The core of a robot's right hand, which holds four fingers. Datum: centre of the wrist's flange; fingers point to -z, the palm looks to +y.

- Wrist flange ISO 9409-1-31.5-4-M5 at z = 0: pilot bore 20 mm, four M5 on a 31.5 mm circle at 45°, 5 mm dowel on +x.
- Three finger servos, 12 mm square: knuckles at x = -26, 0 and 26, y = 10, z = -96. Their bodies reach 34 mm up from there. M2 screws, 13 and 30 mm above the knuckle, enter from the back of the hand.
- Thumb servo, the same: knuckle at x = 52, y = 45, z = -16. Its body points back toward the wrist, 30° off the x axis. Its M2 screws enter from below.
- Circuit board on the back of the hand: M2.5 at x = ±29, z = -34, seat at y = 2. The thumb's lead starts there.
- 5 kg hangs in the three fingers, also with the hand held level.
- 20 a year.

The wrist wants a thick flange and the fingers a flat wall, so the palm is an L, milled from one piece of 7075. The foot is 10 mm thick, with a 19.96 mm pilot on top, and the M5 screws go up through it.

The wall is 4 mm thick and 78 wide. It stands at y = 16, right against the finger servos, which are screwed to its back. With the hand level, 5 kg about 0.12 m from the foot gives 5.9 N m, and 5,900 / (78 × 4² / 6) = 28 MPa.

The thumb stands out to one side. The foot runs out over it in a slanted tongue, just far enough for both its screws. A 6 mm hole in the wall lets its lead through from the board.

Two posts, 7 mm across, stand 14 mm out of the wall's back and hold the board clear of it. They are milled with the wall, which saves loose spacers.

CAD program (CadQuery, mm):

```python
"""Right palm. The origin lies on the wrist's axis, 56 mm above the flange: the brief's z = 0 is z = -56 here."""

import math
import cadquery as cq

FLANGE_Z, KNUCKLE_Z, FINGER_PITCH = -56, -152, 26
M5_CLEAR = 5.5
M2_5_PITCH = 0.45
PLAY = 0.04
ROOT = 6.5  # inside corners of milled links
SUPPLY_HOLES = 29
FINGER_SERVO_HOLES = (-13, -30)
PALM_Y, PALM_T, PALM_HALF, PALM_FOOT = 16, 4, 39, 10
THUMB_AT, THUMB_TURN = (52, 45), 30
HAND_BOARD_Z = -90


def polar(radius, angle):
    return radius * math.cos(math.radians(angle)), radius * math.sin(math.radians(angle))


def tapped(size, pitch, depth, at, pitches=2.5):
    """A blind thread from a place toward +y, with its core hole so many pitches deeper."""
    core, end = (size - pitch) / 2, depth + pitches * pitch
    tip = end + core * math.tan(math.radians(20))
    return (
        cq.Workplane("XY", origin=at)
        .polyline([(0, 0), (size / 2, 0), (size / 2, depth), (core, depth), (core, end), (0, tip)])
        .close()
        .revolve(360, (0, 0, 0), (0, 1, 0))
    )


FLANGE_CIRCLE, FLANGE_PILOT = 31.5, 20  # ISO 9409-1-31.5-4-M5

low, back, front = FLANGE_Z - PALM_FOOT, PALM_Y, PALM_Y + PALM_T
ledge = [(THUMB_AT[0] + dx, THUMB_AT[1] + dy) for dx, dy in (polar(x, THUMB_TURN) for x in FINGER_SERVO_HOLES)]
finger_holes = [(k * FINGER_PITCH, KNUCKLE_Z - x) for k in (1, 0, -1) for x in FINGER_SERVO_HOLES]
supply_holes = [(side * SUPPLY_HOLES, HAND_BOARD_Z) for side in (1, -1)]

flange = cq.Workplane("XY", origin=(0, 0, FLANGE_Z))
palm_face = cq.Workplane("XZ", origin=(0, front, 0))

plate = (
    palm_face
    .polyline([
        (PALM_HALF, FLANGE_Z),
        (PALM_HALF, KNUCKLE_Z + 9),
        (-PALM_HALF, KNUCKLE_Z + 9),
        (-PALM_HALF, FLANGE_Z),
    ])
    .close()
    .extrude(PALM_T)
    .edges("|Y and <Z")
    .fillet(5)
)

foot = (
    cq.Workplane("XY", origin=(0, 0, low))
    .polyline([
        (-PALM_HALF, -20),
        (PALM_HALF, -20),
        (PALM_HALF, 24),
        (48, 33),
        (41, 45),
        (10, 28),
        (-PALM_HALF, front),
    ])
    .close()
    .extrude(PALM_FOOT)
    .edges("|Z and <Y")
    .fillet(6)
)
for x, y, radius in ((PALM_HALF, 24, ROOT), (48, 33, 2), (41, 45, 2), (10, 28, 20)):
    corner = cq.NearestToPointSelector((x, y, (low + FLANGE_Z) / 2))
    foot = foot.edges("|Z").edges(corner).fillet(radius)

pilot = flange.circle((FLANGE_PILOT - PLAY) / 2).extrude(3)
posts = cq.Workplane("XZ", origin=(0, back, 0)).pushPoints(supply_holes).circle(7 / 2).extrude(back - 2)

palm = (
    plate.union(foot)
    .union(pilot)
    .union(posts)
    .cut(flange.polarArray(FLANGE_CIRCLE / 2, 45, 360, 4).circle(M5_CLEAR / 2).extrude(-PALM_FOOT))
    .cut(flange.center(FLANGE_CIRCLE / 2, 0).circle(5 / 2).extrude(-PALM_FOOT))
    .cut(flange.pushPoints(ledge).circle(2 / 2).extrude(-PALM_FOOT))
    .cut(palm_face.pushPoints(finger_holes).circle(2 / 2).extrude(PALM_T))
)
for x, z in supply_holes:
    palm = palm.cut(tapped(2.5, M2_5_PITCH, 7, (x, 2, z)))
palm = palm.cut(palm_face.pushPoints([(8, -82)]).circle(6 / 2).extrude(PALM_T))

result = palm
```
